- Joins a microphone's head to its body, and carries the head's weight and the capsule leads.
- Datum: the flat top of the body's cap, on the body's axis. The flat is 40.5 mm across.
- Above: a horizontal tube, 50 mm outside, its lowest line 8 mm up. The strap of tube to stand on is 23 mm wide.
- Two M3 screws come up through the cap, 6 mm either side of the axis in line with the tube, and pull the tube down.
- A 5 mm hollow spring pin is held in this part on the axis. It sticks out 2 mm below and 4 mm above to line up cap and tube, and the leads run inside it.
- Load: a hand pushes the head sideways with 7.5 N, 33 mm above the cap.
- Indoor use, in full view; 2,000 a year.

The push gives 7.5 × 33 = 248 N·mm at the cap. A 27 mm flange resists it at a 13.5 mm radius, so the edge force is only about 18 N, easily covered by two M3 screws. The flange is 4.5 mm thick with a 1 mm round on its visible edge.

Above it a 19 mm stem fits the 23 mm strap with 2 mm to spare each side. Its top is milled to the tube's 50 mm diameter, 8 mm high in the middle and 9.9 mm at the sides, so the tube sits in a cradle and cannot shift sideways or swing round on the stem. The cradle alone would let it roll about its own axis; the pin and the two screws prevent that.

The stem's width also suits the holes. A 5 mm bore grips the spring pin, and 3.4 mm screw holes leave 1.8 mm of metal both toward the pin and toward the outside.

Free-cutting brass bar suits turning, one milling cut and drilling. It is painted, with the seats masked so that head and body stay in electrical contact.

The model, in FreeCAD:

```python
"""Neck."""

import FreeCAD as App
import Part
from FreeCAD import Vector

BARREL_Z = 4.6
CAP_Z = BARREL_Z + 117
HEAD_Z = BARREL_Z + 158.5
CLEAR = {1.6: 1.8, 2: 2.2, 2.5: 2.7, 3: 3.4, 4: 4.5, 5: 5.5}
FRAME_D = 50
NECK_D, FLANGE_D, FLANGE_T, ROUND = 19, 27, 4.5, 1
PILOT_D = 5
NECK_SCREWS = 12
CAP_H = 8.5
NECK_Z = CAP_Z + CAP_H
NECK_H = HEAD_Z - NECK_Z - FRAME_D / 2

NECK_HOLES = [(0, -NECK_SCREWS / 2), (0, NECK_SCREWS / 2)]

frame = Part.makeCylinder(
    FRAME_D / 2,
    2 * FLANGE_D,
    Vector(0, -FLANGE_D, NECK_H + FRAME_D / 2),
    Vector(0, 1, 0),
)

flange = Part.makeCylinder(FLANGE_D / 2, FLANGE_T)
top_edges = [e for e in flange.Edges if e.BoundBox.ZMin > FLANGE_T / 2]
flange = flange.makeFillet(ROUND, top_edges)

neck = Part.makeCylinder(NECK_D / 2, NECK_H + 3 - FLANGE_T, Vector(0, 0, FLANGE_T))

holes = [Part.makeCylinder(PILOT_D / 2, NECK_H + 5, Vector(0, 0, -1))]
for x, y in NECK_HOLES:
    holes.append(Part.makeCylinder(CLEAR[3] / 2, NECK_H + 5, Vector(x, y, -1)))

result = flange.fuse(neck).cut(frame)
for hole in holes:
    result = result.cut(hole)
result = result.removeSplitter()

Part.show(result)
```
